An instrument housing latches onto a robot arm's adapter, and a finger on each side lets it go. You are designing the right-hand lever, 1,000 a year.

Datum: axis of the pivot post at the base's floor; x rearward, y outward, z up.
- The post tapers from 5.0 to 4.9 mm. A washer on its end sits 7.7 mm above the floor.
- The housing wall runs along x at y = −6.5 mm. The floor lies under the lever only from x = −14 to +25 mm.
- The adapter's edge is held at x = −23.6 mm, down to 3.2 mm below the floor. To release, the catch must move outward at least 1.8 mm. It must also snap in by itself as the housing slides forward.
- A coil spring, 5 mm outside, 3.9 mm bore and 5 mm long when fitted, stands on the wall at x = 20 mm, z = 3.8 mm.
- The finger presses inward between x = 30 and 45 mm.

Washing, and steam at 134 °C.

A rocker does it: finger and spring behind the post, catch in front. The spring pushes the rear arm out, so the front nose rests on the housing wall.

The barb's holding face is 23.6 mm ahead of the pivot. A heel 29 mm behind it stands 2.5 mm off the wall and stops the lever at 5°, which moves the barb 23.6 × sin 5° = 2.1 mm. The heel is just ahead of the finger pad, so a hard squeeze goes into the housing and not into the long arm. The barb's front corner is sloped, and so it snaps in.

A rearward pull on the housing does not tighten this catch. The holding face lies up to 6.2 mm further inward than the pivot, so the pull tends to swing the barb out, and only friction and the spring keep it in. Without friction, each newton on the barb takes 6.2 / 20 = 0.31 N of spring. So I ask for a strong spring: 6 N at its fitted 5 mm and 7 mm long when free, of 0.55 mm stainless spring wire, with five coils of which three work. That makes 3 N/mm, and it closes solid at 2.75 mm, below the 3.3 mm that a full press leaves it. The lever's arms give 0.4 mm under it, which leaves 4.7 N. A barb then starts to lift at 4.7 / 0.31 = 15 N, and the pair at 30 N. Snapping the housing on takes up to about 20 N a side.

The brief sets no pull for the latch. The lead engineer must confirm that 30 N covers the hardest one before the levers are made.

A full press takes the spring to 11 N, which is 6 N at the finger, and bends the rear arm. At 3.5 mm thick, like the front arm, it would give 0.3 mm at the heel and leave the barb 1.8 mm of movement, with nothing to spare. I make it 5.1 mm thick: it gives 0.1 mm, and the barb moves 23.6 × (2.5 − 0.1) / 29 = 2.0 mm. The left-hand lever needs the same arm and spring.

The lever is 7.4 mm high under the washer at 7.7. Its 8.6 mm boss has a bore that tapers with the post. A 3.4 mm peg keeps the spring in place, and three ribs and an end lip give wet gloves a hold.

I mould it in PPSU for the steam. It parts at half height, with 0.6° of draft each way.

CAD program (FreeCAD, mm):

```python
"""Right release lever. Built about the pivot's axis, with z = 0 at half the lever's height, 3.8 mm above the base's floor."""

import FreeCAD as App
import Part
from FreeCAD import Vector
from math import acos, cos, radians, sin, tan

DRAFT = 1
COVER_L = 110
BASE_BOTTOM = -29.5
BASE_W = 26
RAIL_BOTTOM = -31
LEVER_PIVOT, LEVER_BOTTOM, LEVER_H, LEVER_SWING = (76, 32.5), -27.4, 7.4, 5
LEVER_SPRING_X = 96


def directions(points, k):
    """The unit directions of the sides into and out of corner k."""
    a = points[k] - points[k - 1]
    b = points[(k + 1) % len(points)] - points[k]
    return a.normalize(), b.normalize()


def outline(corners, z):
    """A wire through (x, y) corners at height z; a third number rounds that corner."""
    points = [Vector(c[0], c[1], z) for c in corners]
    bends = []
    for k, corner in enumerate(corners):
        p = points[k]
        if len(corner) > 2 and corner[2] > 0:
            r = corner[2]
            a, b = directions(points, k)
            half = acos(a.dot(b)) / 2
            inward = (b - a).normalize()
            bends.append((p - a * (r * tan(half)), p + inward * (r / cos(half) - r), p + b * (r * tan(half))))
        else:
            bends.append((p,))
    edges = []
    for k, bend in enumerate(bends):
        edges.append(Part.LineSegment(bends[k - 1][-1], bend[0]).toShape())
        if len(bend) == 3:
            edges.append(Part.Arc(*bend).toShape())
    return Part.Wire(edges)


def drafted(corners, z0, z1, draft=DRAFT):
    """A prism that narrows from z0 toward z1."""
    end = inset(corners, abs(z1 - z0) * tan(radians(draft)), 0.1)
    return Part.makeLoft([outline(corners, z0), outline(end, z1)], True, True)


def cone(d, x, y, z0, z1, draft=DRAFT):
    """A round boss or core pin that narrows from z0 toward z1."""
    h = abs(z1 - z0)
    return Part.makeCone(d / 2, d / 2 - h * tan(radians(draft)), h, Vector(x, y, z0), Vector(0, 0, z1 - z0))


def inset(corners, by, least=0.8):
    """The corners of an outline moved inward, their radii with them."""
    points = [Vector(c[0], c[1], 0) for c in corners]
    hand = 1 if sum(a.cross(b).z for a, b in zip(points, points[1:] + points[:1])) > 0 else -1
    moved = []
    for k, corner in enumerate(corners):
        a, b = directions(points, k)
        at = points[k] + Vector(-a.y - b.y, a.x + b.x, 0) * (hand * by / (1 + a.dot(b)))
        convex = a.cross(b).z * hand > 0
        moved.append((at.x, at.y, max(corner[2] - (by if convex else -by), least)) if len(corner) > 2 else (at.x, at.y))
    return moved


def sided(corners, side):
    return [(c[0], side * c[1], *c[2:]) for c in corners]


LEVER_REST = BASE_W - (LEVER_BOTTOM - BASE_BOTTOM) * tan(radians(DRAFT))
LEVER_HEEL = (COVER_L - 5 - LEVER_PIVOT[0], LEVER_REST - LEVER_PIVOT[1] + (COVER_L - 5 - LEVER_PIVOT[0]) * sin(radians(LEVER_SWING)))


def lever_bore():
    return cone(5.25, 0, 0, -LEVER_H / 2, LEVER_H / 2, 0.5)


side = 1

nose = LEVER_REST - LEVER_PIVOT[1]
ribs = [point for x in (37.5, 33.5, 29.5) for point in ((x + 1.6, 3.6), (x + 1.4, 5), (x + 0.2, 5), (x, 3.6))]
plan = [(-27, 2), (-27, nose), (-23.5, nose), (-23.5, -1.5, 1), (23.5, -1.5, 2), (26, -0.2), (LEVER_HEEL[0] - 1.5, -0.2), (LEVER_HEEL[0] - 1.4, LEVER_HEEL[1] + 0.1),
        LEVER_HEEL, (LEVER_HEEL[0] + 0.1, -0.2), (45.5, -0.2, 1), (45.5, 8.5, 0.8), (42.5, 8.5, 0.8), (42, 3.6)]
plan += ribs + [(0, 3.6), (0, 2)]  # the rear arm is thicker than the front one, to stay stiff against the spring; the step lies inside the boss

parts = []
for way in (-1, 1):
    parts.append(drafted(sided(plan, side), 0, way * LEVER_H / 2, 0.6))
    parts.append(cone(8.6, 0, 0, 0, way * LEVER_H / 2, 0.6))
parts.append(drafted(sided([(-26.8, nose + 2.6), (-24.4, nose + 0.3), (-23.6, nose + 0.3), (-23.6, nose + 4), (-26.8, nose + 4)], side), -LEVER_H / 2, RAIL_BOTTOM - LEVER_BOTTOM - LEVER_H / 2 + 0.3, 5))  # barb with its lead-in
parts.append(Part.makeCylinder(3.4 / 2, 3.6 - 1, Vector(LEVER_SPRING_X - LEVER_PIVOT[0], -side, 0), Vector(0, -side, 0)))  # spring peg

lever = parts[0].multiFuse(parts[1:]).removeSplitter()
lever = lever.cut(lever_bore())

result = lever
Part.show(result)
```
